One end of a robot vacuum cleaner's brush roller is driven; the other only has to spin freely. Design the piece that closes the free end and links it to its bearing.

Take the end of the roller's core as z = 0, positive outward. The core is an ABS extrusion, 20 mm across, with a 9 mm square bore. Four grooves between radii of 6.6 and 10 mm hold brush strips, which could slide out endways. A 623 ball bearing starts at z = 3 mm; its inner ring is 5.2 mm outside and its outer ring starts at 5.7 mm. A steel pin, 3 x 14 mm, fills the 3 mm bearing bore over its width of 4 mm.

A guard passes below: farther than 10 mm from the axis, stay inside z = 2.5 mm. Speed is 1,100 rpm. A jam puts about 4 N on this end. 30,000 a year.

The piece is a plug, a lid for the grooves and a spacer for the bearing, all in one acetal moulding.

A square plug, 9.08 mm wide at its root and 7 mm deep, presses into the 9 mm bore. It centres itself and can't turn. The flange is 24 mm across, so it covers the grooves and keeps the strips in; at 2 mm thick it stays clear of the guard.

A 5 mm boss, 1 mm high, meets the bearing at z = 3 mm. It is smaller than the 5.2 mm inner ring, so it can't rub on the outer one, which stands still.

The bore is 2.92 mm for a press fit and runs through the whole 10 mm of the piece. Of the 14 mm pin, 10 mm is therefore gripped and 4 mm carries the bearing, which holds the pin straight under the 4 N.

CAD program (CadQuery, mm):

```python
"""Roller idle cap."""

import cadquery as cq

WALL = 2
FINE = 0.6
CORE_D = 20
CORE_BORE = 9


def roller_cap():
    side = CORE_BORE + 0.08
    outline = cq.Sketch().rect(side, side).vertices().fillet(0.6)
    plug = cq.Workplane("XY").placeSketch(outline).extrude(-7, taper=FINE)
    return cq.Workplane("XY").circle((CORE_D + 4) / 2).extrude(WALL).union(plug)


def make_idle_cap():
    boss = cq.Workplane("XY").workplane(offset=WALL).circle(5 / 2).extrude(1)
    return roller_cap().union(boss).faces(">Z").workplane().hole(2.92)


result = make_idle_cap()
```
